Hinge pin for a robot's ankle. It is fixed in a central block and turns in two plain bushes, back and forth through up to 70 degrees at every step.

Along the pin, from its middle: the block reaches ±9.9 mm and has an 8 mm bore. The bushes lie from 10 to 17.5 mm on each side, are PTFE-lined, and are made for an 8 mm f7 shaft. The fork that holds them ends at ±20, and the pin must not stand out beyond it. An M3 set screw in the block points at the pin's middle.

Load: about 2 kN across the pin, shared by the two bushes. The pin is pushed in from one side through both bushes and must come out again for service. Indoor air, dry. Quantity: 40 a year.

A lined bush lasts only on a hard, smooth shaft, so the pin is 420 stainless: turned, hardened, then ground to 7.98 mm. The steel also needs no plating, which would upset the fit.

Each bush takes 1 kN, 13.75 mm from the pin's middle. If the block's load is spread evenly along its bore, each half of it acts 4.95 mm from the middle. The moment is then greatest at mid-length, where the groove described below leaves 7.4 mm: 1,000 N × 8.8 mm = 8,800 N mm. The bending stress there is 8,800 N mm / 40 mm³ = 220 MPa, low for hardened steel, so the 8 mm size is ample.

The set screw will mark the pin. On a plain pin that burr would be dragged through a bush at the first repair. A groove at mid-length, 7.4 mm across and 3.4 wide, keeps the mark 0.3 mm below the surface, and also holds the pin endways.

The length is 38 mm, which leaves 1 mm to the fork's face at each end while the pin stands in the middle. The block has 0.1 mm of play to each side between the bushes, and the set screw about 0.4 mm in the groove, since only its chamfered tip, 2 mm across at the end, goes in. So the pin can stand about 0.5 mm off the middle. At 40 mm, the fork's own width, an end would then stand out by that much, which is not allowed; at 38 mm it stays about 0.5 mm inside. The pin reaches 1.5 mm past each bush, and still 1 mm when it stands off the middle, which is more than its chamfer. Both ends have 0.8 mm chamfers, to enter the bushes without cutting the lining. The pin is symmetrical, so it goes in either way round.

CAD program (CadQuery, mm):

```python
"""Pitch pin."""

import cadquery as cq

EDGE = 0.8
F7 = 0.02  # under size, of a shaft that runs in a plain bush
PIN_D = 8
PITCH_PIN_L = 38  # 1 mm short of the fork's face at each end, as the pin can stand 0.5 off the middle
PIN_GROOVE = (7.4, 3.4)

length = PITCH_PIN_L

r, (neck, wide) = (PIN_D - F7) / 2, PIN_GROOVE
groove = (
    cq.Workplane("XY", origin=(0, 0, -wide / 2))
    .circle(PIN_D)
    .circle(neck / 2)
    .extrude(wide)
)
pin = (
    cq.Workplane("XY")
    .cylinder(length, r)
    .faces("|Z")
    .edges()
    .chamfer(EDGE)
    .cut(groove)
)

result = pin
```
